- Rear cover of a robot's large joint drive. It keeps paint mist and wash water off the electronics.
- Origin: the drive's rear face, on its axis; distances run rearward.
- It closes on a flat rubber gasket there, 102 mm outside, 98 mm inside and 2 mm thick, to be pressed to 1.6 mm.
- Inside the gasket, three M3 socket-head screws sit on the rear face, on a 92 mm circle at 0°, 120° and 240°. Their heads are 5.5 mm wide and 3 mm high.
- A 92 mm circuit board lies at 19 to 20.6 mm.
- Three spacers end at 30.6 mm, with M3 threads on a 78 mm circle at 60°, 180° and 300°.
- A snap-in cable socket needs an 8 mm radial hole at 0°, 25.5 mm from the origin.
- On the axis, a 25 mm grommet or blanking plug snaps into a wall of 2 mm.
- 50 a year.

The spacers set the depth. The cap's floor lands on their ends at 30.6 mm while its rim stands at 1.6 mm, so tightening the screws squeezes the gasket by 0.4 mm and no more. The floor cannot be drawn in and bowed.

It is a round cup, so it is turned from 6061 and anodised. Rim and floor are both faced on the lathe, which keeps the 29 mm between them true, and that depth governs the seal.

Outside diameter is 102 mm and the wall 2 mm, so the rim covers the gasket exactly. The 98 mm bore leaves 3 mm round the board, but only 0.25 mm outside the screw heads on the rear face, so the wall can't grow inward. The floor is also 2 mm, to suit the grommet. A 2 mm chamfer breaks the outer edge and still leaves 1.4 mm of metal at the corner. Three 3.4 mm holes take the screws.

CAD program (build123d, mm):

```python
"""Large cap. The brief's origin lies at z = -90 here, and its distances run along -z."""

import math
from types import SimpleNamespace
from build123d import *

ARM_PLATE_Z = 505
ARM_PLATE_T = 12.7
ARM_Y, SHOULDER_Z = -170, 680
UPPER_ARM, FOREARM = 575, 650
WAIST_ANGLE, FOREARM_DROOP, HEAD_ANGLE = -98.5, 38.5, 95
ELBOW_OPEN = 90 - FOREARM_DROOP
LARGE = SimpleNamespace(  # waist and shoulder: size 40 flat strain wave gear, 85 mm frameless motor
    name="Large", ratio=160, outer=126, hub=88, spigot=50, spigot_h=3, hub_l=22, hub_screw=8, hub_pcd=70, hub_thread=14,
    front=-7.5, pilot=96, back=-52, case_screw=5, case_screws=8, case_pcd=114, o_ring=(103, 1.5),
    nose=100, nose_z=-47, wave=(-46, -34), wave_hub=(-42.5, -30.5), hub_press=0.06, seal=(35, 42, 4), bearing=(35, 47, 7), inner_ring=38.8, bearing_z=(-55.5, -87.5),
    stator=85, air_gap=52, stator_z=(-79, -57), rotor_z=(-75.5, -60.5), end=-83.5, plate=102, plate_z=-90, screw=3, plate_pcd=92,
    brake=68, brake_z=-101, brake_pcd=58, spacer_pcd=78, board=92, board_z=-109, board_hole=23, cap_z=-122.6, rings=(38, 50),
    bore=29, tube=25, passage=22, tube_bearing=(25, 32, 4), tube_ring=27.4, tube_seal=(25, 32, 4),
    port_d=8, port_z=-115.5, lead=3.5, core=2, lead_pcd=76, inlet="socket", terminals=(0,), terminal_r=38, wire=(2.15, 6), brake_lead=255, socket=(39.5, 247))
SMALL = SimpleNamespace(  # wrist: size 17 flat strain wave gear, 50 mm frameless motor
    name="Small", ratio=100, outer=64, hub=42, spigot=15, spigot_h=2, hub_l=13, hub_screw=4, hub_pcd=24, hub_thread=8,
    front=-7, pilot=46, back=-26.5, case_screw=3, case_screws=6, case_pcd=56, o_ring=(48, 1),
    nose=44, nose_z=-24, wave=(-23, -17), wave_hub=(-20.5, -14.5), hub_press=0.04, seal=(15, 21, 3), bearing=(15, 24, 5), inner_ring=17.9, bearing_z=(-30.5, -53),
    stator=50, air_gap=30, stator_z=(-47.5, -31.5), rotor_z=(-44.5, -34.5), end=-50.5, plate=64, plate_z=-55.5, screw=2.5, plate_pcd=55,
    brake=37, brake_z=-65.5, brake_pcd=31, spacer_pcd=44, board=56, board_z=-73.5, board_hole=9.5, cap_z=-99.1, rings=(18.5, 25.5),
    bore=10.5, tube=8, passage=5.8, tube_bearing=(8, 12, 3.5), tube_ring=9.4, tube_seal=(8, 12, 3),
    port_d=13, port_z=-82, lead=2.5, core=1.6, lead_pcd=44, inlet="port bush", terminals=(0, 120), terminal_r=23, wire=(1.75, 5.4), brake_lead=268, socket=(22.5, 238))
CAP_WALL = 2
CAP_GASKET_GAP = 1.6
SIDE_GAP = 76
SHOULDER_FACE = SIDE_GAP / 2 - LARGE.front
WAIST_FACE = ARM_PLATE_Z - ARM_PLATE_T - LARGE.front
BRACKET_RISE = 46
BRACKET_REACH = 29
WRIST_FACE = FOREARM - BRACKET_RISE
METRIC = {2.5: (0.45, 2.9, 2, 4.5, 4.7, 5.6), 3: (0.5, 3.4, 2.5, 5.5, 5.7, 6.72), 4: (0.7, 4.5, 3, 7, 7.6, 8.96), 5: (0.8, 5.5, 4, 8.5, 9.5, 11.2),
          6: (1, 6.6, 5, 10, 10.5, 13.44), 8: (1.25, 9, 6, 13, 14, 17.92), 10: (1.5, 11, 8, 16, 17.5, 22.4)}
SUB = Mode.SUBTRACT
CENTRE = ((0, 0),)


def sin(degrees):
    return math.sin(math.radians(degrees))


def cos(degrees):
    return math.cos(math.radians(degrees))


def clearance(d):
    return METRIC[d][1]


def bolt_circle(count, diameter, start=0):
    return [(diameter / 2 * cos(start + 360 * k / count), diameter / 2 * sin(start + 360 * k / count)) for k in range(count)]


def spots(at, level, axis="z", way=1):
    """Places at a level on an axis, whose own z points along that axis (way 1) or against it (way -1)."""
    turn = {"x": Rot(0, 90 * way, 0), "y": Rot(-90 * way, 0, 0), "z": Rot(90 - 90 * way, 0, 0)}[axis]
    return [Pos({"x": (level, u, v), "y": (u, level, v), "z": (u, v, level)}[axis]) * turn for u, v in at]


def prism(sketch, start, end, axis="z", mode=Mode.ADD):
    plane = {"x": Plane.YZ.offset(start), "y": Plane.XZ.offset(-start), "z": Plane.XY.offset(start)}[axis]
    extrude(plane * sketch, end - start, dir=[float(axis == a) for a in "xyz"], mode=mode)


def rod(d, start, end, at=CENTRE, axis="z", mode=Mode.ADD):
    with BuildSketch() as sketch:
        with Locations(*at):
            Circle(d / 2)
    prism(sketch.sketch, start, end, axis, mode)


def bore(d, start, end, at=CENTRE, axis="z"):
    rod(d, start, end, at, axis, SUB)


def turned(profile, at=CENTRE, axis="z", mode=Mode.ADD):
    """Revolves a closed profile of (diameter, level) points; a third number chamfers that corner."""
    plain, points = [Vector(p[0] / 2, p[1]) for p in profile], []
    for k, p in enumerate(profile):
        neighbours = (plain[k - 1], plain[(k + 1) % len(plain)])
        points += [plain[k] + (n - plain[k]).normalized() * p[2] for n in neighbours] if len(p) > 2 else [plain[k]]
    solid = Solid.revolve(Face(Wire.make_polygon([(p.X, 0, p.Y) for p in points])), 360, Axis.Z)
    add([solid.moved(place) for place in spots(at, 0, axis)], mode=mode)


def spacer_holes(j):
    return bolt_circle(3, j.spacer_pcd, 60)


ARM = Pos(0, ARM_Y, SHOULDER_Z) * Rot(0, 0, WAIST_ANGLE)
PEDESTAL = ARM * Pos(0, 0, WAIST_FACE - SHOULDER_Z)
SHOULDER = ARM * Pos(0, SHOULDER_FACE, 0) * Rot(-90, 0, 0) * Rot(0, 0, 180)
ELBOW = ARM * Pos(0, 0, UPPER_ARM)
FORE = ELBOW * Rot(0, FOREARM_DROOP, 0)
NEXT_UNIT = Pos(BRACKET_REACH, 0, BRACKET_RISE) * Rot(0, 90, 0)
WRIST_PLATE = FORE * Pos(WRIST_FACE, 0, 0) * Rot(0, 90, 0)
ROLL = WRIST_PLATE * Rot(0, 0, 45)
FIRST_BRACKET = WRIST_PLATE * Rot(0, 0, -90)
PITCH = FIRST_BRACKET * NEXT_UNIT
SECOND_BRACKET = PITCH * Rot(0, 0, -ELBOW_OPEN)
TURN = SECOND_BRACKET * NEXT_UNIT * Rot(0, 0, -60)
WRIST = FORE * Pos(FOREARM, 0, 0) * Rot(0, -FOREARM_DROOP, 0)
HEAD = WRIST * Pos(0, -BRACKET_REACH - BRACKET_RISE, 0) * Rot(0, 0, HEAD_ANGLE)
FLANGE = HEAD * Pos(0, 0, BRACKET_REACH)
LARGE.units, LARGE.outputs = [Pos(0, ARM_Y, WAIST_FACE) * Rot(0, 0, 90), SHOULDER], [PEDESTAL, SHOULDER]
SMALL.units, SMALL.outputs = [ROLL, PITCH, TURN], [FIRST_BRACKET, SECOND_BRACKET, FLANGE]
LARGE.joints, SMALL.joints = ["waist", "shoulder"], ["wrist roll", "wrist pitch", "gun turn"]
j = LARGE

rim, inside, floor = j.plate_z - CAP_GASKET_GAP, j.plate - 2 * CAP_WALL, j.cap_z + CAP_WALL
with BuildPart() as part:
    turned([(inside, rim), (j.plate, rim), (j.plate, j.cap_z, 2), (0, j.cap_z), (0, floor), (inside, floor)])
    bore(clearance(j.screw), j.cap_z, floor, spacer_holes(j))
    if j is LARGE:
        bore(j.tube, j.cap_z, floor)
    bore(j.port_d, j.plate / 2 - 6, j.plate / 2, [(0, j.port_z)], "x")

result = part.part
```
